This ring sits between two flat stainless faces in a high-vacuum joint. It lines up their bores, carries the O-ring and stops the faces 3.9 mm apart.

Take the mid-plane between the faces as datum. Each face starts 1.95 mm from it and has a 70 mm bore with a 0.3 mm edge chamfer, at least 5 mm deep. The bores must line up within 0.4 mm, and the ring must drop in by hand. The O-ring is FKM, 75.57 mm inside with a 5.33 mm cord. It should stay on the ring during assembly, stretched by 1 to 5%, and must not be cut when it is rolled on.

Clamps press the faces together with up to 18 kN. Leave at least 60 mm of clear bore. The ring lies in vacuum and is baked at 150 °C, so no coating that outgasses. It must not scratch the faces. Volume: 1,000 a year.

Bare aluminium 6061-T6 is softer than the stainless faces and has nothing on it to outgas. The ring is turned from thick tube, with both stop faces in one chucking so that they are parallel.

A lip 2 mm high on each side enters a bore. At 69.7 mm it has 0.3 mm of play, so the two bores line up within 0.3 mm. Chamfers of 0.2 mm lead the lips in. The 67.5 mm inside diameter leaves them 1.1 mm thick.

The web is 3.9 mm thick and 78.8 mm across. It touches the faces over about 888 mm², so 18 kN gives 20 MPa. Its rim has a hollow seat of R2.7, just over the cord's radius, with its floor at 78 mm; that stretches the O-ring 3%. The web's two outer edges are rounded R0.3, since the O-ring is rolled over them.

The model, in FreeCAD:

```python
"""Centering ring."""

import FreeCAD as App
import Part
from FreeCAD import Vector

FINE_EDGE = 0.2  # break on the thin lips
BORE = 70  # ISO 1609 DN 63 centering bore, in flange and plate
LIP_D, LIP_H = BORE - 0.3, 2
RING_BORE = 67.5
WEB_D, WEB_T = 78.8, 3.9  # the web is the metal stop between the two seal faces
WEB_R = 0.3  # on the two edges that the O-ring is rolled over
RING_H = WEB_T + 2 * LIP_H
SEAT_D, SEAT_R = 78, 2.7

section = [
    (RING_BORE / 2, -RING_H / 2 + FINE_EDGE),
    (RING_BORE / 2, RING_H / 2 - FINE_EDGE),
    (RING_BORE / 2 + FINE_EDGE, RING_H / 2),
    (LIP_D / 2 - FINE_EDGE, RING_H / 2),
    (LIP_D / 2, RING_H / 2 - FINE_EDGE),
    (LIP_D / 2, WEB_T / 2),
    (WEB_D / 2, WEB_T / 2),
    (WEB_D / 2, -WEB_T / 2),
    (LIP_D / 2, -WEB_T / 2),
    (LIP_D / 2, -RING_H / 2 + FINE_EDGE),
    (LIP_D / 2 - FINE_EDGE, -RING_H / 2),
    (RING_BORE / 2 + FINE_EDGE, -RING_H / 2),
]
points = [Vector(x, 0, z) for x, z in section]
profile = Part.Face(Part.makePolygon(points + points[:1]))
ring = profile.revolve(Vector(0, 0, 0), Vector(0, 0, 1), 360)

web_edges = [
    e
    for e in ring.Edges
    if isinstance(e.Curve, Part.Circle) and abs(e.Curve.Radius - WEB_D / 2) < 1e-6
]
ring = ring.makeFillet(WEB_R, web_edges)
ring = ring.cut(Part.makeTorus(SEAT_D / 2 + SEAT_R, SEAT_R))

result = ring
Part.show(result)
```
